This is the pivot of a robot arm's elbow. It is fixed in the moving link and turns in the cheeks of the link before it. Distances are from the joint's middle.

- Moving link: a tube with a 30 mm bore, ±60.5 mm long. It has an M8 set screw at the middle, 130° from the link's forward direction toward its top, and a grease nipple at the top, 34 mm to one side.
- Cheeks: bronze bushes, 30 mm bore, from 60.8 to 73.5 mm on each side, in bosses that end at 74 mm and are 50 mm across. The nipple must feed both bushes.
- Angle sensor on one side: its magnet holder has an 8 mm spigot, 4 mm long, and seats on the pin's end at 73 mm.
- Load: 20 kN across the pin.
- Outdoors, in grit and rain. 12 a year.

The bush by the head takes 10 kN over 30 × 12.65 mm, or 26 MPa. At the plain end the pin's 1 mm chamfer starts at 72 mm, so that bush bears over only 11.15 mm and takes 30 MPa. Both suit greased bronze. The pin is stressed lightly, about 26 MPa in bending where it leaves the tube. It is 42CrMo4 mainly so that the running surface can be induction hardened against grit, then ground to 29.95 mm and plated.

A head 46 mm across and 4 mm thick stops it 0.3 mm outside one boss. The other end is plain, at 73 mm, with an 8 mm hole 4.5 mm deep for the magnet holder.

The set screw enters a dimple 3 mm deep, so the pin turns with the link and the magnet shows the true joint angle. A groove 4 mm wide and 1.2 mm deep runs along the top, under the nipple. It ends at ±68 mm, in the middle of each bush, so grease isn't lost at the outer ends.

The part in CadQuery (millimetres):

```python
"""Elbow pin."""

import math
import cadquery as cq

T3 = 3.04
T5 = 4.76
RUN = 0.05
NEST_GAP = 1.46
BOSS_PROUD = 4.2
WIDTH, PIN = 121, 30
TUBE_WALL = 9
SET_SCREW_ANGLE, DIMPLE = 130, 3
GREASE_GROOVE = (4, 1.2)
MAGNET_SPIGOT = (8, 4)


def drill_point(diameter):
    return diameter / 2 / math.tan(math.radians(59))


tube_d = PIN + 2 * TUBE_WALL
boss_length = T3 + T5 + BOSS_PROUD
# From the middle of a joint to the outer face of its bosses.
pivot_half = WIDTH / 2 + NEST_GAP + boss_length


def grease_groove(r):
    """It ends in the middle of each bush."""
    return (
        cq.Workplane(cq.Plane((0, r - GREASE_GROOVE[1], 0), (0, 0, 1), (0, 1, 0)))
        .slot2D(2 * pivot_half - boss_length, GREASE_GROOVE[0])
        .extrude(r)
    )


def set_screw_dimple():
    floor = tube_d / 2 - TUBE_WALL - DIMPLE
    return (
        cq.Workplane("XY")
        .polyline([(tube_d / 2, 0), (tube_d / 2, 4.25), (floor, 4.25), (floor - drill_point(8.5), 0)])
        .close()
        .revolve(360, (0, 0, 0), (1, 0, 0))
        .rotate((0, 0, 0), (0, 0, 1), SET_SCREW_ANGLE)
    )


def make_elbow_pin():
    """It is locked in the root tube and turns in the cheeks; its plain end takes the magnet holder."""
    r, head, end = (PIN - RUN) / 2, -pivot_half - 0.3, pivot_half - 1
    pin = (
        cq.Workplane("XY", origin=(0, 0, head - 4))
        .circle(r + 8)
        .extrude(4)
        .faces("<Z")
        .edges()
        .chamfer(2)
        .faces(">Z")
        .workplane()
        .circle(r)
        .extrude(end - head)
        .faces(">Z")
        .edges()
        .chamfer(1)
        .faces(">Z")
        .workplane()
        .hole(MAGNET_SPIGOT[0], MAGNET_SPIGOT[1] + 0.5)
    )
    return pin.cut(grease_groove(r)).cut(set_screw_dimple())


result = make_elbow_pin()
```
